A small gear on a motor's shaft needs a support at its free end, or the tooth force bends the shaft. Please design that support; a robot takes six.

Datum: the gear's axis where it leaves the deck, with y pointing away from the large wheel that it drives.
- The gear's teeth are 7.3 mm across and reach 7.0 mm high. Above them a journal of 4.94 mm runs up to 9.8 mm, with a 0.3 mm chamfer at its end. The gear has no other retainer, and should float by no more than 0.3 mm from its lowest place, where its teeth end at 6.9 mm.
- The large wheel comes in to y = -2.65, and its top is 6.5 mm high.
- The motor below the deck reaches y = 5. The deck is 2.5 mm thick, and fixings must come up through it.

Peak tooth force is 53 N, of which this bearing takes about two thirds. The gear turns at 85 rpm at most. It will get little oil.

At 35 N and 85 rpm a plain bearing is enough, and acetal runs on a metal journal with little oil. The block itself can then be the bearing, with no bush.

It is sawn from bar and milled to a step, 13 mm wide and 10 mm high. A post 6 mm thick stands from y = 4.5 to 10.5, 0.85 mm clear of the teeth. From it an arm reaches over the gear. The arm's underside is at 7.2 mm, which gives the gear its 0.3 mm of float and passes 0.7 mm above the wheel.

The arm is 2.8 mm thick with a reamed 5 mm bore. At its lowest the journal bears on 2.2 mm of it: 35 / (5 x 2.2) = 3.2 MPa.

Two 2.2 mm tapping screws enter the post from below, 7.6 mm out, where their heads clear the motor by 0.5 mm. The journal centres the block before they are tightened.

The model, in FreeCAD:

```python
"""Pinion bridge. The pinion's outer bearing: it takes two thirds of the tooth force off the gearmotor's shaft. The journal places it before it is screwed down."""

import FreeCAD as App
import Part
from FreeCAD import Vector

PILOT = 1.7  # for a 2.2 tapping screw in acetal
PINION_JOURNAL = 5
PINION_FLOAT = 0.1
PINION_TEETH_Z = (1.9, 6.9)
BRIDGE_W, BRIDGE_ENDS, BRIDGE_H, BRIDGE_POST, BRIDGE_SCREWS = 13, (-4.5, 10.5), 10, 4.5, [(-4, 7.6), (4, 7.6)]  # from the pinion's axis, away from the wheel
BRIDGE_GAP = PINION_TEETH_Z[1] + 3 * PINION_FLOAT

bridge = Part.makeBox(BRIDGE_W, BRIDGE_ENDS[1] - BRIDGE_ENDS[0], BRIDGE_H, Vector(-BRIDGE_W / 2, BRIDGE_ENDS[0], 0))
gap = Part.makeBox(BRIDGE_W, BRIDGE_W, BRIDGE_GAP, Vector(-BRIDGE_W / 2, BRIDGE_POST - BRIDGE_W, 0))
bridge = bridge.cut(gap)
bridge = bridge.cut(Part.makeCylinder(PINION_JOURNAL / 2, BRIDGE_H + 2, Vector(0, 0, -1)))
for x, y in BRIDGE_SCREWS:
    bridge = bridge.cut(Part.makeCylinder(PILOT / 2, BRIDGE_H + 2, Vector(x, y, -1)))

result = bridge.removeSplitter()
Part.show(result)
```
